- 300,000 a year are needed, five in each round plug-in contact.
- Each one ties two flat stainless rings together, holds them 35.5 mm apart face to face, and keeps their slots in line for life.
- Rings: 2 mm thick, with a Ø3.2 hole for each post on radius 33.
- Room, from the post's axis: copper fingers pass 4 mm away on both sides. Behind the rear ring, a Ø60 arm leaves 3 mm towards the centre, and an insulating sleeve starts 5 mm behind the ring.
- Load: 80 N of compression as the breaker is pushed in; hardly any tension.
- Surroundings: indoor air beside 1250 A at 50 Hz. No part may come loose inside live switchgear.

The load is small: 80 N on a Ø5 body is 4 MPa. What sizes the post is holding the rings square. The Ø5 body, 35.5 mm long, gives each ring a shoulder 0.9 mm wide round its Ø3.2 hole, and still clears the fingers by 1.5 mm.

A screw could work loose, so both ends are riveted. A tenon passes each ring, swells to fill the hole, which also stops the rings from shifting against each other, and ends in a head Ø4.5 and 1.2 mm high. That head stays 0.75 mm clear of the arm and well short of the sleeve. Its rim is rounded to 1 mm.

The material is 304 stainless, annealed after forming so that it is soft enough to rivet and non-magnetic beside the current. Cold heading forms the stepped blank from wire without cutting the tenons out of bar, which suits this number.

The part in build123d (millimetres):

```python
"""Post. As riveted: the tenons fill their holes and carry a head."""

from build123d import *

RING_T = 2
REAR_RING_Z, FRONT_RING_Z = 1.5, 39  # undersides
POST_D = 5
POST_L = FRONT_RING_Z - REAR_RING_Z - RING_T
RIVET_HOLE = 3.2
HEAD_D, HEAD_H, HEAD_ROUND = 4.5, 1.2, 1

with BuildPart() as post:
    Cylinder(POST_D / 2, POST_L)
    Cylinder(RIVET_HOLE / 2, POST_L + 2 * RING_T)
    with Locations(*[(0, 0, end * (POST_L / 2 + RING_T + HEAD_H / 2)) for end in (-1, 1)]):
        Cylinder(HEAD_D / 2, HEAD_H)
    rims = post.edges().filter_by(GeomType.CIRCLE).sort_by(Axis.Z)
    fillet([rims[0], rims[-1]], HEAD_ROUND)

result = post.part
```
